A milling spindle is centred by its nose in a fitted bore, and its body is then screwed to a hanger beside it. Between the body's flat, 74 mm wide, and the hanger's 80 mm wide leg remains a gap of about 4.5 mm that differs on each of the two machines built a year; four M6 screws cross it on a pattern 42 mm wide and 72 high. Whatever fills the gap must not push the spindle out of line when the screws are tightened, with 300 N acting at the tool.

If the filler is too thick or too thin, the screws pull the body sideways and load the nose in its bore. The gap is therefore measured with the spindle already centred, and the spacer is ground to that figure, nominally 4.5 mm.

It is a plain plate of S235, laser cut and then ground on both faces, which is quick for one piece per machine. A stack of shims could reach the same thickness but would add soft joints between the faces.

The plate is 74 mm wide, the full flat of the spindle's body, and 108 mm high, so it runs 18 mm past the screws at top and bottom and supports the body over a long base. The 6.6 mm holes clear the M6 screws, which only clamp. Corners are rounded to 5 mm.

The part in CadQuery (millimetres):

```python
"""Spindle spacer."""

import cadquery as cq

CLEAR = {4: 4.5, 5: 5.5, 6: 6.6, 8: 9, 10: 11}  # clearance holes
PLATE_R = 5
HANGER_SCREW_X = 21
SPINDLE_ROWS = (-108, -180)
FIT_W, FIT_L, FIT_T = 74, 108, 4.5  # the spacer behind the hanger's leg is ground to the gap that the centred spindle leaves
SPINDLE_HOLES = [(side * HANGER_SCREW_X, z) for z in SPINDLE_ROWS for side in (-1, 1)]
FIT_Z = sum(SPINDLE_ROWS) / 2
FIT_HOLES = [(x, z - FIT_Z) for x, z in SPINDLE_HOLES]

spacer = (
    cq.Workplane("XY")
    .rect(FIT_W, FIT_L)
    .extrude(FIT_T)
    .edges("|Z")
    .fillet(PLATE_R)
    .faces(">Z")
    .workplane(origin=(0, 0, FIT_T))
    .pushPoints(FIT_HOLES)
    .hole(CLEAR[6])
)

result = spacer
```
